A swinging lever in a walking-manikin stand turns a crank's pull into the swing of an arm. It hangs from a bearing hub and rocks about 33° each way, 45 times a minute. Below the pivot axis, the hub has a boss of 26 mm radius and then a tongue 23.7 mm square that ends at 95 mm, with M6 cross bolts at 40 and 80 mm. A coupler is pinned on with an M10 screw at 160 mm, a push rod with an M8 screw at 580 mm. Both screws are tightened on pressed-in sleeves, 15.05 mm across and 30 mm long. If the arm is caught, the coupler pulls with 750 N while the push rod holds. The chamber runs from -20 to 50 °C. Twenty-four levers are needed a year.

The tongue wants a socket and the sleeves want 30 mm of width, so a square tube of 30 × 3 mm suits both. It leaves 0.15 mm of glue all round the tongue. I saw it from aluminium tube and anodise it black.

It starts 26 mm below the axis, where the boss ends, and stops 40 mm past the last pin: 594 mm in all. Holes are drilled through both walls, 6.6 mm for the hub bolts and reamed to 15 mm for the sleeves, which keep the bolts from crushing the tube.

With the arm caught, the push rod holds 750 × 160 / 580 = 207 N. That bends the tube at the coupler pin with 207 N × 420 mm = 87 N m. Across the 15 mm hole the section modulus is 2,540 mm³, so the stress is 34 MPa.

The model, in CadQuery:

```python
"""Arm lever."""

import cadquery as cq

CLEAR = {3: 3.4, 4: 4.5, 5: 5.5, 6: 6.6, 8: 9, 10: 11}
ARM_LEVER = 580
ARM_ROCKER = 160
TUBE, TUBE_WALL, TUBE_START, TUBE_PAST, CRUSH_D = 30, 3, 26, 40, 15
HUB_BOLTS = (40, 80)

side = cq.Workplane("YZ", origin=(TUBE / 2, 0, 0))

result = (
    cq.Workplane("XY", origin=(0, 0, -TUBE_START))
    .rect(TUBE, TUBE)
    .rect(TUBE - 2 * TUBE_WALL, TUBE - 2 * TUBE_WALL)
    .extrude(TUBE_START - ARM_LEVER - TUBE_PAST)
    .copyWorkplane(side)
    .pushPoints([(0, -z) for z in HUB_BOLTS])
    .hole(CLEAR[6], TUBE)
    .copyWorkplane(side)
    .pushPoints([(0, -z) for z in (ARM_ROCKER, ARM_LEVER)])
    .hole(CRUSH_D, TUBE)
)
```
